- Job: holds the pin that keeps a drone's two wings from twisting against each other. The pin is bonded into it for good.
- Datum: the aircraft's centreline, measured outward into the left wing.
- Pin: 7.95 mm across, reaching 43.5 mm into this wing.
- Seats: two 3 mm plywood ribs with 12.2 mm holes, their middles at 2.1 and 44.2 mm.
- The other wing's bush begins 0.4 mm beyond the centreline, and the two must not touch.
- Load: 80 N across the pin, plus knocks on its free end while the wings are apart.
- One an aircraft, 150 a year.

The plywood alone would let the pin work loose, so the bush spreads its load over both ribs. It starts 0.4 mm from the centreline and is 48 long, which takes it 2.7 mm past the second rib.

It is turned from 12 mm bright 7075 bar. The bar's own surface fits the rib holes with 0.2 for glue, so the outside needs no cut. The bore is reamed to 8 mm, which leaves 0.05 round the pin's diameter for adhesive and a 2 mm wall.

The bore is blind, 44 deep, and its last 0.6 keeps the drill's size because a reamer can't cut to the bottom. The closed end stops the pin within 0.9 mm of its place if it is pushed too far during gluing. A small chamfer at the mouth starts the pin; one at the other end starts the bush in the ribs.

CAD program (build123d, mm):

```python
"""Pin bush. z runs outward along its axis from the mouth, which lies 0.4 mm from the aircraft's centreline."""

from build123d import *

REAM_STOCK, REAM_SHORT = 0.1, 0.6  # a blind bore ends in the drilled size
PIN_D = 8
BUSH_D = 12
BUSH_L = 48
BUSH_DEPTH = 44


def outline(points, radius=0):
    face = Face(Wire.make_polygon(points))
    face = face.fillet_2d(radius, face.vertices()) if radius else face
    return face if face.normal_at().Z > 0 else -face


def turned(points):
    """A round piece from its half section (radius, z)."""
    with BuildPart() as piece:
        with BuildSketch(Plane.XZ):
            add(outline(points))
        revolve(axis=Axis.Z)
    return piece.part


r, bore = BUSH_D / 2, PIN_D / 2

result = turned([(bore + 0.3, 0), (r, 0), (r, BUSH_L - 0.5), (r - 0.5, BUSH_L), (0, BUSH_L), (0, BUSH_DEPTH),
               (bore - REAM_STOCK, BUSH_DEPTH), (bore - REAM_STOCK, BUSH_DEPTH - REAM_SHORT), (bore, BUSH_DEPTH - REAM_SHORT), (bore, 0.3)])
```
